This cover closes the nose of a router spindle and spreads dry sealing air, at about 1 bar, round a shaft turning at up to 26,000 rpm, so that fine dust stays out of the greased bearings; 300 are needed a year. Measured from the nose's front face, it enters an 80 mm bore with a shoulder 10 mm deep and meets six M2 threads, evenly spaced from 0° on a 92 mm circle, while the air arrives at 45° through a slot 5 mm wide that runs 7 mm deep along the bore. The shaft carries a 72 mm flinger from 11 mm ahead of that face to 1 mm behind it, then a 65 mm head, and nothing may stand outside the nose's 100 mm, because dust hoods slide over it.

Air has to leave evenly all round the shaft, though it enters at one point. An outer groove, 3 mm wide and 2 mm deep, therefore carries it round the spigot. Four 2 mm holes pass it to a second groove facing the shaft. The nearest holes lie 45° from the inlet, so no hole is fed directly. The six screws would also let the cover go on with a hole only 15° from the inlet, so it must be turned until the slot lies midway between two holes.

The bore clears both the 65 mm head and the 72 mm flinger by 0.3 mm. The step between them stands 0.5 mm behind the flinger, so dust coming in would have to turn two corners against the air.

The cover is turned from free-cutting brass, which needs no coating here. If the shaft ever touches, the softer brass wears first.

The 79.96 mm spigot centres the cover in the nose and ends 0.5 mm short of the shoulder, so the 3.5 mm rim seats on the front face. The rim matches the nose at 100 mm, and the M2 heads are sunk 2.1 mm into it.

The part in FreeCAD (millimetres):

```python
"""Front cover.

z runs rearward from the cover's own front face, 3.5 mm ahead of the nose's front face.
Names in _AT are stations counted from a housing face 105 mm behind the nose's front face.
"""

import FreeCAD as App
import Part
from FreeCAD import Vector
from math import cos, radians, sin

FLINGER_AT = -116
COVER_AT = -108.5
NOSE_AT = -105
NOSE_D = 100
FLINGER_D = 72
FLINGER_L = 12
COVER_R = 46
COVER_L, COVER_GROOVE, LABYRINTH = 13, 7.5, 0.3  # sealing air leaves through this gap
FRONT_OD = 80
HEAD_D = 65
AFT = Vector(0, 0, 1)


def polar(r, angle, z=0):
    return Vector(r * cos(radians(angle)), r * sin(radians(angle)), z)


def circle(r, count, z, start=0):
    return [polar(r, start + 360 * k / count, z) for k in range(count)]


def groove(d, floor, z, width):
    return [(d, z), (floor, z), (floor, z + width), (d, z + width)]


def turned(outside, inside):
    """Revolves two rows of corners, each (diameter, z), front to rear."""
    corners = outside + inside[::-1]
    points = [Vector(d / 2, 0, z) for d, z in corners]
    section = Part.Face(Part.makePolygon(points + points[:1]))
    return section.revolve(Vector(0, 0, 0), Vector(0, 0, 1), 360)


rim, spigot = NOSE_AT - COVER_AT, FRONT_OD - 0.04
mouth, bore, step = FLINGER_D + 2 * LABYRINTH, HEAD_D + 2 * LABYRINTH, FLINGER_AT + FLINGER_L + 0.5 - COVER_AT
cover = turned(
    [(NOSE_D - 2 * 0.8, 0), (NOSE_D, 0.8), (NOSE_D, rim), (spigot, rim),
     *groove(spigot, FRONT_OD - 4, COVER_GROOVE, 3),
     (spigot, COVER_L - 0.5), (spigot - 2 * 0.5, COVER_L)],
    [(mouth + 2 * 1.5, 0), (mouth, 1.5), (mouth, step), (bore, step),
     *groove(bore, 70, COVER_GROOVE, 3), (bore, COVER_L)])

# Counterbored screw holes in the rim
holes = []
for place in circle(COVER_R, 6, 0):
    holes.append(Part.makeCylinder(2.4 / 2, 4, place, AFT))
    holes.append(Part.makeCylinder(4.2 / 2, 2.1, place, AFT))

# Radial air holes from the outer groove to the inner one
for a in (0, 90, 180, 270):
    place = polar(FRONT_OD / 2 - 1, a, COVER_GROOVE + 1.5)
    holes.append(Part.makeCylinder(2 / 2, 5.5, place, polar(-1, a)))

result = cover.cut(holes)
Part.show(result)
```
